- Latches the cover of a drive tray and lets it go when two fingers pinch the tray's rear corners.
- Datum: x from the middle, y forward from the circuit board's shoulder, z up from the tray's underside.
- Steel shell: inner walls at x ±15.9, outer ±16.4; roof inside at z 10. Each wall has a window at y 6.6 to 12.6, z 2.4 to 5.4, and is cut away below z 5.5 behind y 3.
- Circuit board: z 6 to 7, with 2 mm holes at x ±13, y 17.5 and x ±11.6, y 3.2. It must not take the thumb's push.
- Drive socket and drive between them: within x ±11, from y 6.
- Cover: inner face at z 1 when shut. Its two ears have inner faces at x ±13.85, y 3 to 7.6, with an eye at y 4.1 to 6.5, z 2.8 to 4.2.
- A soft pad pushes the cover open with about 10 N.
- Up to 65 °C; 20,000 a year.

Springy latches that stay loaded in warmth suit glass-filled PBT, moulded in one piece for both sides.

Each latch is an arm 1 mm thick, rooted at y 16.5 and ending in a finger lug at the rear corner. A barb with a square upper face stands 0.5 mm into the ear's eye. Pinching moves the arm up to 1.4 mm, where the cross bar's web stops it. The barb then moves about 0.9 mm, enough to clear the ear, and the root strains by about 1 %.

Two shorter side arms carry barbs 0.6 mm high for the shell's windows; they stay inside its outer faces. Four legs pass freely through the board's holes and end 0.2 mm short of the roof, which lets the barbs snap in. Two bumpers on the web stop the cover 0.3 mm past its latched place, so a thumb's push runs through the legs to the roof. All of the block but its legs ends at z 5.6, 0.4 mm below the board, which keeps it 0.2 mm off the board when the legs land; this needs a test. With its top at z 5.8 the cross bar would come up to the board at the same moment: no gap would be left, and the board could take a share, which it must not.

The part in FreeCAD (millimetres):

```python
"""Rear block. Hangs in the rear windows. Its legs pass freely through the board and land on the shell when it is pressed. Pinching its two lugs lets the cover go."""

import math

import FreeCAD as App
import Part
from FreeCAD import Vector

W = 32.8
H = 10.5
T = 0.5
BLOCK_WINDOW_H = 3
BLOCK_WINDOW_Z = 2.4
DRAFT, WALL, PLAY = 0.5, 1.2, 0.1
COVER_T = 0.8
COVER_Z = 0.2
RELIEF = 1
EAR_YS = (3, 7.6)
EYE_ZS = (2.8, 4.2)
OVERTRAVEL = 0.3
LUG_X, LUG_W, LUG_YS, LUG_ZS = 13.95, 2.8, (-2.5, 2.5), (1.4, 4.2)
LATCH_X, LATCH_T, LATCH_BARB, LATCH_W, ROOT_YS, ROOT_R = 12.7, 1, 0.65, 1.6, (16.5, 18.5), 0.5
BLOCK_X, BLOCK_T, BLOCK_BARB, BARB_YS = 15.8, 1, 0.55, (8.1, 9.5)
RAIL_X, RAIL_ZS, BAR_Y, BAR_W, BAR_Z, PINCH_GAP, BUMPER_W = 11.25, (4.5, 5.6), 2.6, 2.8, 2.6, 1.4, 2  # the rail's top stays off the board when the legs land
LEG_AT = [(13, sum(ROOT_YS) / 2), (11.6, BAR_Y + WALL / 2)]
LEG_D = 1.6
LEG_GAP = 0.2


def outline(corners):
    """A face from its corners: (x, y), or (x, y, radius) where rounded."""
    points = [Vector(c[0], c[1], 0) for c in corners]
    turns = []
    for i, corner in enumerate(corners):
        point = points[i]
        if len(corner) == 2:
            turns.append((point, None, point))
            continue
        radius = corner[2]
        back = (points[i - 1] - point).normalize()
        ahead = (points[(i + 1) % len(points)] - point).normalize()
        half = back.getAngle(ahead) / 2
        reach = radius / math.tan(half)
        middle = point + (back + ahead).normalize() * (radius / math.sin(half) - radius)
        turns.append((point + back * reach, middle, point + ahead * reach))

    edges = []
    for i, (start, middle, end) in enumerate(turns):
        edges.append(Part.LineSegment(turns[i - 1][2], start).toShape())
        if middle is not None:
            edges.append(Part.Arc(start, middle, end).toShape())
    return Part.Face(Part.Wire(edges))


def span(x0, x1, y0, y1):
    return outline([(x0, y0), (x1, y0), (x1, y1), (x0, y1)])


def level(face, z0, z1):
    """The face laid in the x-y plane and extruded from z0 to z1."""
    return face.translated(Vector(0, 0, z0)).extrude(Vector(0, 0, z1 - z0))


def across(face, y0, y1):
    """The face stood in the x-z plane and extruded from y0 to y1."""
    upright = face.rotated(Vector(0, 0, 0), Vector(1, 0, 0), 90)
    return upright.translated(Vector(0, y0, 0)).extrude(Vector(0, y1 - y0, 0))


inside, lug, (low, high), (rail, top) = LATCH_X, LUG_X - LUG_W / 2, LUG_ZS, RAIL_ZS
latch, tip, web, stop = inside + LATCH_T, BLOCK_X + BLOCK_BARB, inside - PINCH_GAP, COVER_Z + COVER_T + OVERTRAVEL

# rail and cross bar
bar = outline([(0, BAR_Y), (inside, BAR_Y, 1), (inside, ROOT_YS[0]), (RAIL_X, ROOT_YS[0]), (RAIL_X, BAR_Y + BAR_W, 0.5), (0, BAR_Y + BAR_W)])
block = level(bar, rail, top)
block = block.fuse(level(span(RAIL_X, BLOCK_X, *ROOT_YS), rail, top))

# the bar's web stops the pinched latches before they are overstrained
block = block.fuse(level(span(0, web, BAR_Y, BAR_Y + WALL), BAR_Z, rail))

# bumper, which stops the cover just past its latching
block = block.fuse(level(span(web - BUMPER_W, web, BAR_Y, BAR_Y + WALL), stop, BAR_Z))

# post
half_x, half_y = (BLOCK_X - RAIL_X) / 2, (ROOT_YS[1] - ROOT_YS[0]) / 2
inset = (rail - low) * math.tan(math.radians(DRAFT))
post = Part.makeWedge(
    inset - half_x, low, inset - half_y, -half_y, -half_x,
    half_x - inset, rail, half_y - inset, half_y, half_x,
)
post = post.rotated(Vector(0, 0, 0), Vector(1, 0, 0), 90)
block = block.fuse(post.translated(Vector((RAIL_X + BLOCK_X) / 2, sum(ROOT_YS) / 2, 0)))

# legs
for x, y in LEG_AT:
    block = block.fuse(Part.makeCone(LEG_D / 2, LEG_D / 2 - PLAY, H - T - LEG_GAP - rail, Vector(x, y, rail)))

# latch arm with a rounded root, lug and barb
root, flare = ROOT_YS[0], ROOT_R + 0.02
arm = outline([(inside - flare, root + PLAY), (inside - flare, root), (inside, root, ROOT_R), (inside, LUG_YS[1]), (lug, LUG_YS[1] - 2), (lug, LUG_YS[0], 1.3),
               (lug + LUG_W, LUG_YS[0], 1.3), (lug + LUG_W, LUG_YS[1] - 2, 1), (latch, LUG_YS[1], 1), (latch, root, ROOT_R), (latch + flare, root), (latch + flare, root + PLAY)])
block = block.fuse(level(arm, low, high))
block = block.fuse(level(arm, high, top).common(level(span(0, W, root - ROOT_R, ROOT_YS[1]), high, top)))

# clears the bend of the cover's ear
bend = outline([(latch - 0.4, low), (latch + 0.6, low), (latch + 0.6, low + 1)])
block = block.cut(across(bend, LUG_YS[1], EAR_YS[1] + RELIEF))

latch_barb = outline([(latch, high), (latch + LATCH_BARB, high), (latch + LATCH_BARB, high - PLAY), (latch, EYE_ZS[0] - PLAY)])
block = block.fuse(across(latch_barb, (sum(EAR_YS) - LATCH_W) / 2, (sum(EAR_YS) + LATCH_W) / 2))

# snap arm and barb
snap_arm = span(BLOCK_X - BLOCK_T, BLOCK_X - PLAY / 2, BARB_YS[0], ROOT_YS[0] + PLAY)
block = block.fuse(level(snap_arm, BLOCK_WINDOW_Z, top))
snap_barb = outline([(BLOCK_X - PLAY, BLOCK_WINDOW_Z), (tip, BLOCK_WINDOW_Z), (tip, rail), (BLOCK_X - PLAY, BLOCK_WINDOW_Z + BLOCK_WINDOW_H)])
block = block.fuse(across(snap_barb, *BARB_YS))

result = block.fuse(block.mirror(Vector(0, 0, 0), Vector(1, 0, 0))).removeSplitter()
Part.show(result)
```
